A hand-cranked screw moves a circuit breaker in and out of its frame. Its rear end needs a support on the frame's floor sheet, 15.5 mm below the screw's axis.

- The screw's journal is 10 mm across. Its shoulder and a retaining clip leave 12.3 mm between them.
- When the breaker is withdrawn, the clip pulls forward with 590 N.
- The nut, 32 mm wide, ends its rearward travel on this part's front face, 188 mm behind the frame's front edge. With 60 N on the 80 mm crank it is pressed there with about 4800/(7 x 0.25) = 2.7 kN.
- The floor has M5 threads 16 mm to each side of the axis, 194 behind the front edge.
- A 3 mm indicator wire ends here too, 35 mm to the right at the axis's height, and turns 56°.
- A plate passes 24.5 mm above the axis; a gear starts 24.5 mm behind the front face.
- Occasional use, greased; 2,000 a year.

Cast iron runs well against a slow, greased steel journal, so the block needs no bush. It is milled from continuous-cast bar and its bore is reamed.

- At 12 mm thick, it fits between shoulder and clip with 0.3 mm of play.
- The clip's 590 N acts 15.5 mm above the floor and tries to tip the block over its front edge. The bolts stand 6 mm behind that edge and hold 590 x 15.5/6 = 1520 N, or 760 N each.
- At the end of travel the nut pushes on the front face while the clip pulls on the rear one. The 2.7 kN therefore only squeezes the block and doesn't load the bolts.
- The bolts pass down through the full 25 mm height, with 8 mm of iron between each bolt hole and the bore.
- The block runs on to 44 mm at the right, so that a 3.2 mm hole there can carry the indicator wire. That saves a second bracket.

The model, in build123d:

```python
"""Screw bearing. x = 0 is the screw's axis and y = 0 the frame's front edge; heights count from the frame's feet, 5.5 mm below the floor's upper face."""

from math import dist
from build123d import *

CUT = Mode.SUBTRACT
BASE_Z, BASE_T = 3, 2.5
BASE_TOP = BASE_Z + BASE_T
SCREW_Z = 21
SCREW_BEARING_Y, SCREW_BEARING_TOP, SCREW_BEARING_BOLTS = (188, 200), 30.5, [(-16, 194), (16, 194)]
POINTER_AT = (35, SCREW_Z)


def outline(*points, r=0):
    """A polygon whose corners are rounded by r, or by a point's third number."""
    clockwise = sum((b[0] - a[0]) * (b[1] + a[1]) for a, b in zip(points, points[1:] + points[:1])) > 0
    with BuildSketch() as s:
        Polygon(*[p[:2] for p in (points[::-1] if clockwise else points)], align=None)
        for radius in {p[2] if len(p) > 2 else r for p in points} - {0}:
            corners = [p for p in points if (p[2] if len(p) > 2 else r) == radius]
            fillet([v for v in s.vertices() if any(dist((v.X, v.Y), p[:2]) < 1e-4 for p in corners)], radius)
    return s.sketch


def rect(u0, u1, v0, v1, r=0):
    return outline((u0, v0), (u1, v0), (u1, v1), (u0, v1), r=r)


def discs(points, d):
    with BuildSketch() as s, Locations(*points):
        Circle(d / 2)
    return s.sketch


def prism(plane, sketch, length, mode, taper):
    if not taper:
        return extrude(plane * sketch, length, mode=mode)
    drafted = extrude(sketch, abs(length), taper=taper, mode=Mode.PRIVATE)
    return add(plane * (drafted if length > 0 else drafted.mirror(Plane.XY)), mode=mode)


def along_y(sketch, y0, y1, mode=Mode.ADD, taper=0):
    """Extrudes a sketch in (x, z)."""
    return prism(Plane.XZ.offset(-y0), sketch, y0 - y1, mode, taper)


def along_z(sketch, z0, z1, mode=Mode.ADD, taper=0):
    """Extrudes a sketch in (x, y)."""
    return prism(Plane.XY.offset(z0), sketch, z1 - z0, mode, taper)


with BuildPart() as p:
    along_y(rect(-24, 44, BASE_TOP, SCREW_BEARING_TOP) - discs([(0, SCREW_Z)], 10) - discs([POINTER_AT], 3.2), *SCREW_BEARING_Y)
    along_z(discs(SCREW_BEARING_BOLTS, 5.5), BASE_TOP, SCREW_BEARING_TOP, CUT)

result = p.part
```
